This piece leads water from a pool cleaner's pumping chamber up to its hose outlet. Origin: the floor under the hose axis, z up, in mm.

1. The chamber is open at z = 66. There its inside is 61.2 (x) by 102 (y), with a 0.8 chamfer at the rim, and its walls are 3.3 thick.
2. The outlet is a fixed collar of 57 diameter on the z axis. It begins at z = 119 and widens upward by 0.6 degrees a side. It is part of the shroud, which covers the cap and lifts off before it, once six screws are out.
3. A shaft runs along x at z = 66. A still boss of 10 diameter passes the wall at -x, and a rocking tube of 24.4 passes the wall at +x. Each needs at least 0.2 of room.
4. Two spring hooks, 10 wide, stand beside the chamber at (41, 26) and (-41, -26). They catch outward, at z = 68.6.
5. Suction inside is 8 kPa. Pieces of 20 mm must pass.
6. It has to come off for cleaning without tools. 30,000 a year.

The cap has to turn a 61 by 102 mm opening into a round outlet and stand 8 kPa from outside. Suction helps to seat it: about 3,600 mm² of roof outside the outlet, times 0.008 N/mm², is 29 N downward. The two hooks only hold it when the pump is off. They let go by hand, but the shroud's six screws must come out first, and those take a screwdriver. So point 6 is missed. To meet it, the shroud must be held by latches that open by hand and still bear the pull of the hose, in place of the six screws; the cap itself can stay as it is.

It is injection moulded in ABS with 2.4 mm walls. A hood rises nearly straight to z = 77, then draws in to a 65 mm square at z = 104. A neck goes on to z = 123 and overlaps the collar by 4 mm, with about 0.2 mm of play all round. That is a close fit and no seal, so a little water leaks in.

A flange lies on the chamber's rim, and a 3 mm lip inside it, at the two short ends only, centres the cap. Two ears on the flange have windows for the hooks. Half-round notches of 10.4 and 25.2 mm clear the boss and the tube. The core forms hood, neck and notches in one pull.

The model, in FreeCAD:

```python
"""Chamber cap."""

import math
import FreeCAD as App
import Part
from FreeCAD import Vector

DRAFT, LEAST_DRAFT = 0.6, 0.55  # degrees, on the neck and on the rocking tube
COLLAR_D = 57
AXIS_Z = 66
CHAMBER_X = 31.1
CHAMBER_OUT_X = 34.2
CLIP_X = 39
CLIP_Y = 26
CLIP_THICK = 2
CROWN_D = 25
CROWN_GAP = 0.4
GEAR_HUB_D = 10
CAP_WALL, CAP_EAVE_Z, CAP_ROOF_Z, CAP_NECK_Z, CAP_LIP = 2.4, 77, 104, 123, 3
CAP_FLANGE, CAP_FOOT, CAP_SPIGOT = (-34, 34, -54.2, 54.2, 4), (-33.1, 33.1, -51.7, 51.7, 4), (-30.3, 30.3, -50.8, 50.8, 2.5)


def tan(degrees):
    return math.tan(math.radians(degrees))


def outline(rectangle, z=0, inset=0):
    """A closed wire of lines and corner arcs at height z, moved inward by inset."""
    x0, x1, y0, y1, radius = rectangle
    centres = [
        (x0 + radius, y0 + radius, 180),
        (x1 - radius, y0 + radius, 270),
        (x1 - radius, y1 - radius, 0),
        (x0 + radius, y1 - radius, 90),
    ]
    bends = []
    for x, y, start in centres:
        angles = [math.radians(start + step) for step in (0, 45, 90)]
        bends.append([Vector(x + (radius - inset) * math.cos(a), y + (radius - inset) * math.sin(a), z) for a in angles])
    edges = []
    for bend, following in zip(bends, bends[1:] + bends[:1]):
        edges.append(Part.Arc(*bend).toShape())
        edges.append(Part.LineSegment(bend[2], following[0]).toShape())
    return Part.Wire(edges)


def prism(rectangle, z0, z1, draft=0.0):
    """An outline extruded from z0 to z1, up or down, narrowing by the draft."""
    if not draft:
        return Part.Face(outline(rectangle, z0)).extrude(Vector(0, 0, z1 - z0))
    return Part.makeLoft([outline(rectangle, z0), outline(rectangle, z1, abs(z1 - z0) * tan(draft))], True, True)


def peg(x, y, diameter, z0, z1, draft):
    """A round boss or core pin from z0 up to z1, narrowing by the draft."""
    height = z1 - z0
    return Part.makeCone(diameter / 2, diameter / 2 - height * tan(draft), height, Vector(x, y, z0))


def along_x(diameter, x0, x1, y=0.0, z=AXIS_Z):
    return Part.makeCylinder(diameter / 2, x1 - x0, Vector(x0, y, z), Vector(1, 0, 0))


def facing(x, y, degrees, z=0.0):
    """A place whose +y points in the plan direction given."""
    return App.Placement(Vector(x, y, z), App.Rotation(Vector(0, 0, 1), degrees - 90))


CAP_CLIPS = [facing(CLIP_X + CLIP_THICK, CLIP_Y, 0), facing(-CLIP_X - CLIP_THICK, -CLIP_Y, 180)]


def shaft_passages():
    """Where the still boss, at -x, and the rocking tube, at +x, pass between chamber and cap."""
    tube_d = CROWN_D - 2 * CHAMBER_X * tan(LEAST_DRAFT)
    return [
        along_x(GEAR_HUB_D + 0.4, -CHAMBER_OUT_X - 0.2, -CHAMBER_X + 2),
        along_x(round(tube_d + 2 * CROWN_GAP, 1), CHAMBER_X - 2, CHAMBER_OUT_X + 2),
    ]


def cap_hood(depth=0.0):
    """The cap's hood and neck, less a skin of that depth."""
    roof = (-32.5, 32.5, -33.5, 33.5, 22) if depth else (-32.5, 32.5, -32.5, 32.5, 22)
    levels = [
        outline(CAP_FOOT, AXIS_Z - 4 * bool(depth), depth),
        outline(CAP_FOOT, CAP_EAVE_Z - 0.35 * depth, depth + 0.2),
        outline(roof, CAP_ROOF_Z - depth, depth),
    ]
    return [
        Part.makeLoft(levels, True, True),
        peg(0, 0, COLLAR_D + 0.9 + 2 * (CAP_WALL - depth), CAP_ROOF_Z - 1 - depth, CAP_NECK_Z + depth, DRAFT),
    ]


flange_z = AXIS_Z + CAP_WALL
solids = [*cap_hood(), prism(CAP_FLANGE, AXIS_Z, flange_z), prism(CAP_SPIGOT, AXIS_Z, AXIS_Z - CAP_LIP, 3)]
solids += [prism((-7.5, 7.5, -9, 3, 1), AXIS_Z, flange_z).transformed(place.toMatrix()) for place in CAP_CLIPS]
cap = solids[0].multiFuse(solids[1:]).removeSplitter()

cap = cap.cut([*cap_hood(CAP_WALL), *shaft_passages()]).removeSplitter()
slot = Part.makeBox(10.6, 3.3, CAP_WALL + 2, Vector(-5.3, -3.2, AXIS_Z - 1))
cap = cap.cut([slot.transformed(place.toMatrix()) for place in CAP_CLIPS]).removeSplitter()

result = cap
Part.show(result)
```
